- Closes the gap in the underside of an overhead lifting unit, so that nobody reaches the moving carriage above it. Two air hoses pass through.
- Datum: front edge of the rear cover's level floor, on the centre line; x forward.
- Front cover: its floor rises forward at 16 degrees. The floor's rear edge is at x = 111.5 mm, 13.4 mm above the datum. Between its bend radii it is flat over 135.4 mm.
- That floor has two M4 studs, 11 mm in from its rear edge and 45 mm to either side.
- Hoses: grommets for 20 mm holes, at x = 15 mm, 30 mm to one side, and x = 35 mm, 52 mm to the same side.
- Carries only itself and some hose pull. Must come off for service.
- 200 a year; painted, indoors.

The guard can rest on both cover floors, so gravity does most of the holding. I fold 1.5 mm DC01 once, by 16 degrees, so that each end lies flat on its floor. It laps the rear floor by 15 mm and the front one by 22 mm.

The two studs on the front floor are enough to fix it. The rear edge only lies in place, so two nuts hold the whole guard. They stand inside the unit, out of reach while both covers are on, so for service the front cover comes off with the guard on it: front end down first, then forward, to draw the guard's rear edge off the rear floor. The hoses run through closed holes: let their air out first, unplug them and draw them out of the grommets. The lift cylinder keeps its air even so. Before any of this, take the load off and lower the tool to its stop, where the carriage can't run on if that air escapes. The stud holes are 4.5 mm.

At 135 mm wide it stays between the front cover's bend radii with 0.4 mm to spare; a wider sheet would ride up on them and rock. The hose holes leave almost 10 mm of sheet between them and 5.5 mm at the side. One laser-cut blank with one bend needs no tool of its own, and powder coating finishes it.

CAD program (build123d, mm):

```python
"""Belly guard. Lies on the floors of the front and rear covers. The brief's datum is at x = -423, z = -195 here, on the rear floor's upper face."""

import math
from build123d import *

UNIT_W = 152
UNIT_H = 195
FRAME_T = 4
SEAM_X = -423
INNER_W = UNIT_W - 2 * FRAME_T
CHIN, BELLY_ANGLE = (-41, -102), 16
SKIN_T = 1.5
BELLY_T = 2
BELLY_TO = 282
BELLY_DROP = 4
BELLY_W = INNER_W - 0.6
GUARD_W, GUARD_LAP, GUARD_HOSES = BELLY_W - 4 * BELLY_T - 0.4, 22, [(-408, 30), (-388, 52)]
GUARD_STUDS = [(GUARD_LAP / 2 - BELLY_TO, y) for y in (-45, 45)]
CLEAR = {3: 3.4, 4: 4.5, 5: 5.5, 6: 6.6, 8: 9, 10: 11, 12: 13.5, 16: 17.5}
Z = Vector(0, 0, 1)


def polar(r, angle):
    return r * math.cos(math.radians(angle)), r * math.sin(math.radians(angle))


def outline(points, plane=Plane.XY, corner=fillet):
    """A polygon; a third number at a point is its corner's radius or chamfer."""
    with BuildSketch() as sketch:
        with BuildLine():
            Polyline(*[p[:2] for p in points], close=True)
        make_face()
        for x, y, size in (p for p in points if len(p) == 3):
            corner(sketch.vertices().sort_by_distance((x, y, 0))[0], size)
    face = sketch.face()
    return plane * (face if face.normal_at().Z > 0 else -face)


def parallel(points, by, closed=False):
    """The line that runs so far to the left of the points."""
    line = [Vector(*p[:2]) for p in points]
    legs = [(b - a).normalized() for a, b in zip(line, line[1:] + line[:closed])]
    before, after = (legs[-1:] + legs[:-1], legs) if closed else (legs[:1] + legs, legs + legs[-1:])
    return [tuple(p + Z.cross(a + b) * (by / (1 + a.dot(b))))[:2] for p, a, b in zip(line, before, after)]


def folded(points, t, r, plane=Plane.XY):
    """Section of bent sheet: the metal lies left of the points, with inside radius r."""
    line = [Vector(*p) for p in points]
    left = [(b - a).cross(c - b).Z > 0 for a, b, c in zip(line, line[1:], line[2:])]
    other = parallel(points, t)
    near = [points[0], *[(*p, r + t * inside) for p, inside in zip(points[1:], left)], points[-1]]
    far = [other[0], *[(*p, r + t * (not inside)) for p, inside in zip(other[1:], left)], other[-1]]
    return outline(near + far[::-1], plane)


def holes(plane, spots, d, depth=None):
    with Locations(*[plane.location * Pos(*spot) for spot in spots]):
        Hole(d / 2, depth)


def along_belly(s, up):
    (c, d), (u, v) = polar(1, BELLY_ANGLE), CHIN
    return u - s * c - up * d, v - s * d + up * c


up = BELLY_T - BELLY_DROP
front = along_belly(BELLY_TO - GUARD_LAP, up)
knee = front[0] - (front[1] + UNIT_H) / math.tan(math.radians(BELLY_ANGLE)), -UNIT_H
with BuildPart() as piece:
    extrude(folded([(SEAM_X - 15, -UNIT_H), knee, front], SKIN_T, SKIN_T, Plane.XZ), GUARD_W / 2, both=True)
    holes(Plane.XY, GUARD_HOSES, 20, 2 * UNIT_H)
    holes(Plane(Pos(CHIN[0], 0, CHIN[1]) * Rot(0, -BELLY_ANGLE, 0)), GUARD_STUDS, CLEAR[4])

result = piece.part
```
